Two AA cells slide into a toy's motor box through its side wall, and this door shuts them in. Only a tool may open it, and its screw stays with it.

Datum: the wall's outer face at the opening's foot. The wall is 1.4 mm thick, leans in by 1° and rounds into the roof (radius 5 mm, roof at z 25). The opening is 30.1 mm wide at z 0 and 29.3 at z 22.8. A tongue hangs down in its middle to z 20, from 8 mm wide to 3.

The cells' axes are at y ±7.3, z 15.3, and together push outward with up to 9.2 N. One touches a strip, and the other a spring soldered to it. The strip is 22.6 × 7 × 0.3 mm, with two 1.7 mm holes 4 mm apart, and its inner face lies 2.4 mm deep. An M2.5 screw with a 5 mm head, at z 5.6, meets a fixed boss 3.5 mm deep, which is bored 6 mm wide for 4.8 mm before its thread. 60,000 a year.

The door follows the wall's curve, 1.4 mm thick, with 0.15 mm of play all round. ABS takes knocks, and can be melted over to hold the strip.

One screw is enough, because the top hooks behind the hanging tongue and laps it by 1.5 mm. Of the cells' 9.2 N, the hook takes 9.2 × 9.7/15.15 = 5.9 N and the screw 3.3 N. With the screw undone, the door swings out at its foot and drops off.

The screw passes through an 8 mm boss that reaches the fixed one. The hole is 2.9 mm wide, and the head sinks into a 5.6 mm recess over a 1.2 mm floor. A washer on its shank keeps it in the door.

A raised seat sets the strip at its depth and runs on up into the hook, which stiffens it. Two moulded stakes of 1.6 mm pass through the strip's holes and are melted into 2.6 mm heads.

The part in build123d (millimetres):

```python
"""Battery door, drawn with its stakes melted over; they are moulded straight, 1.9 mm tall (set_ = False).

The brief's datum lies at x -30, y 98, z 10 here, and x points into the box.
The hood is the box's wall and roof, and the bridge is the strip that joins the cells.
"""

from functools import cache
from math import radians, tan
from build123d import *

CELL = 10  # height of the opening's foot
WALL = 1.4
DRAFT, FIT_DRAFT = 1, 0.6
PLAY = 0.15
HALF = 3 * CELL  # from the origin out to the wall's outer face, at the opening's foot
HOOD_Y, HOOD_L, HOOD_TOP, HOOD_R, HOOD_EDGE = 106.5, 50, 35, 5, 1.2
SCREW_FLOOR = 1.2
AA_L = 50.3
CELL_YS = (90.7, 105.3)
CELL_Z = 25.3
SPRING_L = 3.6
STRIP = 0.3
CONTACT_X = 26.3
BRIDGE_W = 7
STAKE = 1.6
STAKE_PITCH = 4
STAKE_HEAD = 2.6
STAKE_H = 0.6
DOOR_W, DOOR_TOP, TONGUE_Z, TONGUE_W, TONGUE_LAP = 29.3, 32.8, 30, (3, 8), 1.5
DOOR_SCREW_Z, DOOR_BOSS, DOOR_BOSS_X, DOOR_HOLE, HEAD_ROOM = 15.6, 8, -26.5, 2.9, 5.6  # for an ISO 7045 M2.5
HANGING = (Align.CENTER, Align.CENTER, Align.MAX)
HOOD_FRONT = HOOD_Y - HOOD_L / 2
BAY_Y = sum(CELL_YS) / 2
BRIDGE_X, BRIDGE_L = CONTACT_X - AA_L - SPRING_L, CELL_YS[1] - CELL_YS[0] + BRIDGE_W + 1


def turned(*points):
    """A solid of revolution about z through (radius, z) points."""
    with BuildPart() as part:
        with BuildSketch(Plane.XZ) as section:
            Polygon(*points, align=None)
        revolve(section.sketch, Axis.Z)
    return part.part


def tapered(outline, z, height, draft=DRAFT):
    """An outline at z, drawn up (or down, if height is negative) with draft."""
    with BuildPart() as part:
        for face in outline.faces():
            extrude(face.moved(Pos(0, 0, z)), abs(height), dir=(0, 0, height), taper=draft)
    return part.part


def lean(height, draft=FIT_DRAFT):
    return height * tan(radians(draft))


def oblong(x0, x1, y0, y1):
    with BuildSketch() as outline:
        with Locations(((x0 + x1) / 2, (y0 + y1) / 2)):
            Rectangle(abs(x1 - x0), abs(y1 - y0))
    return outline.sketch


def on_door(x):
    """A place on the door screw's axis, whose z points into the box."""
    return Location((x, BAY_Y, DOOR_SCREW_Z), (0, 90, 0))


def hood_form(inset):
    block = tapered(oblong(inset - HALF, HALF - inset, HOOD_FRONT + inset, HOOD_FRONT + HOOD_L - inset), CELL, HOOD_TOP - CELL - inset)
    with BuildPart() as part:
        add(block)
        fillet(part.edges().group_by(Axis.Z)[-1].filter_by(Axis.Y), HOOD_R - inset)
        if inset < HOOD_EDGE:
            ends = part.faces().sort_by(Axis.Y)
            fillet([edge for face in (ends[0], ends[-1]) for edge in face.edges() if edge.center().Z > CELL + 1], HOOD_EDGE - inset)
    return part.part


def doorway(gap=0):
    """The door's opening through the far wall, less a gap. A tongue of the hood hangs into it between the two cells."""
    half, top = DOOR_W / 2 - gap, DOOR_TOP - gap
    corners = ((half + lean(top - CELL, DRAFT), CELL + gap), (half, top), (TONGUE_W[1] / 2 + gap, top), (TONGUE_W[0] / 2 + gap, TONGUE_Z - gap))
    with BuildPart() as part:
        with BuildSketch(Plane.YZ.offset(-HALF - 1)):
            Polygon(*[(BAY_Y + side * y, z) for side in (1, -1) for y, z in corners[::side]], align=None)
        extrude(amount=HOOD_R + 1)
    return part.part


def battery_door(set_):
    """Hooks behind the hood's tongue, is shut by one captive screw, and carries the bridge contact on two stakes"""
    outside, inside, outline, behind = hood_form(0), hood_form(WALL), doorway(PLAY), hood_form(WALL + 0.05)
    face, pad_z = BRIDGE_X - STRIP, CELL_Z + BRIDGE_W / 2 + PLAY
    stake = [(STAKE / 2, STRIP), (STAKE_HEAD / 2, STRIP), (STAKE_HEAD / 2, STRIP + STAKE_H), (0, STRIP + STAKE_H)]
    tall = STRIP + STAKE_H * (STAKE_HEAD / STAKE) ** 2
    post = turned((0, 0), (STAKE / 2, 0), *(stake if set_ else [(STAKE / 2, tall), (0, tall)]))
    with BuildPart() as hook:
        with Locations((BRIDGE_X + 0.9, BAY_Y, pad_z)):
            Box(HOOD_R, TONGUE_W[1], TONGUE_Z + TONGUE_LAP - pad_z, align=(Align.MAX, Align.CENTER, Align.MIN))
        add(behind, mode=Mode.INTERSECT)
    with BuildPart() as part:
        add(outside)
        add(inside, mode=Mode.SUBTRACT)
        with Locations((face, BAY_Y, CELL_Z - BRIDGE_W / 2)):  # a seat for the bridge, which runs on up to the hook
            Box(1.2, BRIDGE_L, TONGUE_Z + TONGUE_LAP - CELL_Z + BRIDGE_W / 2, align=(Align.MAX, Align.CENTER, Align.MIN))
        add(outline, mode=Mode.INTERSECT)
        add(hook.part)
        with Locations(on_door(DOOR_BOSS_X)):
            Cylinder(DOOR_BOSS / 2, DOOR_BOSS_X + HALF - WALL / 2, align=HANGING)
            Cylinder(DOOR_HOLE / 2, HOOD_R, align=HANGING, mode=Mode.SUBTRACT)
        with Locations(on_door(DOOR_BOSS_X - SCREW_FLOOR)):
            Cylinder(HEAD_ROOM / 2, HOOD_R, align=HANGING, mode=Mode.SUBTRACT)
        with Locations(*[Location((face, BAY_Y + side * STAKE_PITCH / 2, CELL_Z), (0, 90, 0)) for side in (1, -1)]):
            add(post)
    return part.part


@cache
def make_battery_door():
    return battery_door(True)


result = make_battery_door()
```
